A toy airboat, 111 mm long, needs a fin to keep its course. The fin hangs in a slot through the stern and must fold away when the boat stands on a table.

Datum: the axis of a fixed 3.0 mm bar across the slot.
- The hull's bottom is 10 mm below the datum. The slot's walls are 4.6 mm apart, and it is open below, above and aft.
- A strut stands ahead; from 5.6 mm above the datum upward it comes within 4.7 mm of the axis.
- Hanging, the fin reaches at least 5 mm below the hull. Folded aft, all of it lies above the bottom.
- It turns on the bar, and stays where a child sets it.
- A child fits and removes it from below, by hand and without tools, many times.
- Fresh water and sun; 200,000 a year.

The fin has to pivot, hold by friction and come off, so I give it a C-clip that opens upward and snaps on the bar from below. The eye is 2.88 mm on a 3.0 mm bar, which leaves the jaws sprung. The throat is 2.7 mm. A slit that ends 4.6 mm behind the eye's centre lengthens the jaws, so they strain by little over 1% as they pass the bar, which ABS bears repeatedly.

The clip is 4.1 mm wide, to be guided by the slot with 0.25 mm each side. The blade needs no such width and is 1.4 mm thick. It stands 1 mm clear of both jaws, since a blade joined to them would stop them springing. Its tip lies 16.5 mm below the bar, so 6.5 mm shows under the hull; swung 60° aft it clears the table by about 1 mm.

It is injection moulded, parted in its middle plane, with the gate at the tip, away from the clip.

CAD program (OpenSCAD, mm):

```openscad
// Fin, drawn flat as it hangs: the origin is on the bar's axis, x runs aft and y up.

$fn = 96;

BAR_D = 3;  // the bar across the slot
CLIP_BORE = BAR_D - 0.12;
CLIP_MOUTH = BAR_D - 0.3;
CLIP_D = 6.4;
CLIP_REACH = 2.7;
CLIP_SLIT_L = 4.6;  // the slit behind the eye gives the jaws their length
CLIP_SLIT_W = 2.2;
CLIP_HEEL = 2.2;
CLIP_W = 4.1;
JAW_GAP = 1;  // parts the blade from the clip, so that both jaws spring
FIN_T = 1.4;
FIN_TIP = [1, -16.5];
FIN_EDGE = [[10.2, -1.2], [10, -5.7], [7.6, -12], [4.2, -15.5], FIN_TIP, [-2.5, -13.3], [-3.8, -7.5], [-2.5, -1]];
LINK_H = 4;

// A smooth cubic spline through the points p, spaced by chord length.
function spline(p, steps = 24) =
    let (
        n = len(p) - 1,
        h = [for (i = [0 : n - 1]) norm(p[i + 1] - p[i])],
        d = [for (i = [0 : n - 1]) (p[i + 1] - p[i]) / h[i]],
        first = end_slope(h[0], h[1], h[2], d[0], d[1], d[2]),
        last = end_slope(h[n - 1], h[n - 2], h[n - 3], d[n - 1], d[n - 2], d[n - 3]),
        m = [for (i = [0 : n]) slope(i, n, h, d, first, last)]
    )
    [
        for (i = [0 : n - 1], k = [0 : steps - 1])
            let (u = k / steps, v = 1 - u)
            v * v * (1 + 2 * u) * p[i] + u * u * (3 - 2 * u) * p[i + 1]
                + h[i] * u * v * (v * m[i] - u * m[i + 1]),
        p[n]
    ];

// Slope at an end of the cubic through the four points nearest to it.
function end_slope(h0, h1, h2, d0, d1, d2) =
    let (a = (d1 - d0) / (h0 + h1), b = (d2 - d1) / (h1 + h2))
    d0 - h0 * a + h0 * (h0 + h1) * (b - a) / (h0 + h1 + h2);

// Slopes that keep the curvature continuous: forward elimination, then back substitution.
function eliminate(i, h, d, first) =
    i == 0 ? [0, first] :
    let (
        q = eliminate(i - 1, h, d, first),
        w = 2 * (h[i - 1] + h[i]) - h[i] * q[0]
    )
    [h[i - 1] / w, (3 * (h[i] * d[i - 1] + h[i - 1] * d[i]) - h[i] * q[1]) / w];

function slope(i, n, h, d, first, last) =
    i == n ? last :
    let (q = eliminate(i, h, d, first))
    q[1] - q[0] * slope(i + 1, n, h, d, first, last);

// What is cut from a C-clip that opens toward +x: its slit, eye, throat and lead-in.
module clip_mouth() {
    throat = CLIP_MOUTH / 2;
    circle(d = CLIP_BORE);
    polygon([
        [0, -throat], [1.5, -throat], [CLIP_REACH + 1, -throat - 0.8],
        [CLIP_REACH + 1, throat + 0.8], [1.5, throat], [0, throat]
    ]);
    hull()
        for (x = [-CLIP_SLIT_L + CLIP_SLIT_W / 2, 1 - CLIP_SLIT_W / 2])
            translate([x, 0]) circle(d = CLIP_SLIT_W);
}

// A C-clip's outside, with its jaws toward +x and a tapered heel.
module clip_body() {
    heel_r = 2;
    jaw_r = 0.9;
    taper = atan((CLIP_D - LINK_H) / 2 / CLIP_HEEL);
    hull() {
        for (s = [-1, 1]) {
            translate([CLIP_REACH - jaw_r, s * (CLIP_D / 2 - jaw_r)]) circle(jaw_r);
            translate([-CLIP_SLIT_L + heel_r * tan(taper / 2), s * (CLIP_D / 2 - heel_r)]) circle(heel_r);
        }
        translate([-CLIP_SLIT_L - CLIP_HEEL, -LINK_H / 2]) square([CLIP_HEEL, LINK_H]);
    }
}

module blade() {
    difference() {
        polygon(concat(spline(FIN_EDGE), [[2, -1], [7, 0.8]]));
        offset(r = JAW_GAP / 2)
            square([CLIP_D + JAW_GAP, 2 * CLIP_SLIT_L - JAW_GAP], center = true);
    }
}

difference() {
    union() {
        linear_extrude(FIN_T, center = true) blade();
        linear_extrude(CLIP_W, center = true) rotate(90) clip_body();
    }
    linear_extrude(2 * CLIP_W, center = true) rotate(90) clip_mouth();
}
```
